A needle valve in a steel post shuts off the gauge being calibrated. Its needle needs a cover that guides it, drives it by thread and limits its opening. Zero is the post's flat; "in" is toward the seat.

- Post: M16 x 1 thread, 12.5 mm deep, in a flat 41 mm wide.
- Needle, stainless, shown shut: an M8 x 1 thread from 14 mm in to 2 mm out, then a 5.96 mm stem to 48 mm out. A 9.8 mm collar has its shoulder 14 mm in.
- Opening: three turns, 3 mm, to a firm stop on that shoulder. Reaching the stop must not loosen the cover.
- Hand knob: its underside is 36 mm out when shut.
- Gas at 3 bar pushes the needle outward with 24 N (0.3 MPa on a 10 mm bore). The needle carries its own seal below the thread.
- The knob is turned many times a day and the setting must stay put.

Plan for 200 a year.

What is asked is a guide, a drive thread and a stop in one piece. Brass C360 runs on the stainless needle without galling and turns cleanly from hexagon bar. Nickel plating protects the outside from handling.

The M16 x 1 stud is 11 mm long. Its inner end therefore stands 3 mm from the needle's collar when the valve is shut, and becomes the opening stop after three turns.

The M8 x 1 bore runs 19 mm from that end. At least 12 mm of the needle's thread stays engaged over the whole lift, and its 2.5° helix cannot be pushed back by 24 N of gas load. Beyond it, a 6.1 mm bore steadies the 5.96 mm stem against a sideways hand.

A hexagon 30 mm across flats and 7 mm thick seats on the post. Tightened by spanner on thread locker, it stays put when the needle reaches its stop. Its corners span 34.6 mm, within the 41 mm flat. The 17 mm neck ends 24 mm out, 12 mm short of the knob.

The part in CadQuery (millimetres):

```python
"""Post bonnet."""

from math import copysign, cos, radians, tan
import cadquery as cq


class Thread:
    def __init__(self, d, pitch, start, end):
        self.d, self.pitch, self.start, self.end = d, pitch, start, end


POINT = tan(radians(20)) / 2  # length of a 140 degree drill point, in diameters
BONNET_STUD = Thread(16, 1, 0, -11)
BONNET_D, BONNET_NECK, BONNET_TAP = 30, 17, Thread(8, 1, BONNET_STUD.end, 8)
BONNET_GUIDE = 6.1


def core(thread):
    return round(thread.d - thread.pitch, 1)


def past(thread, pitches):
    """The z that lies so many pitches beyond a thread's end."""
    return thread.end + pitches * copysign(thread.pitch, thread.end - thread.start)


def turned(z, *steps):
    """Revolves, from z on, cylinders (diameter, to z) and cones (diameter, diameter, to z)."""
    points = [(0, z)]
    for *d, to in steps:
        points += [(d[0] / 2, z), (d[-1] / 2, to)]
        z = to
    points = list(dict.fromkeys(points + [(0, z)]))
    return cq.Workplane("XZ").polyline(points).close().revolve(360, (0, 0), (0, 1))


def drilled(d, start, end):
    return turned(start, (d, end), (d, 0, end + copysign(POINT * d, end - start)))


def tapped(thread):
    hole = turned(thread.start, (thread.d, thread.end))
    return hole.union(drilled(core(thread), thread.start, past(thread, 1.6)))


def stud(thread):
    """A male thread with a relief of two pitches at its shoulder and a chamfered tip."""
    root, relief = thread.d - 1.5 * thread.pitch, thread.start + past(thread, 2) - thread.end
    return turned(thread.start, (root, relief), (thread.d, past(thread, -0.75)), (thread.d, root, thread.end))


def hexagon(across_flats, bottom, top):
    """Its corners are chamfered at both ends."""
    small, large, bevel = 0.96 * across_flats, 1.16 * across_flats, 0.06 * across_flats
    prism = (
        cq.Workplane("XY", origin=(0, 0, bottom))
        .polygon(6, across_flats / cos(radians(30)))
        .extrude(top - bottom)
    )
    return prism.intersect(
        turned(bottom, (small, large, bottom + bevel), (large, top - bevel), (large, small, top))
    )


flange, top = 7, 24
neck = turned(flange, (BONNET_NECK, top)).faces(">Z").edges().fillet(2)
bonnet = (
    hexagon(BONNET_D, 0, flange)
    .union(neck)
    .union(stud(BONNET_STUD))
    .cut(turned(top, (BONNET_GUIDE, BONNET_STUD.end)))
    .cut(tapped(BONNET_TAP))
)

result = bonnet
```
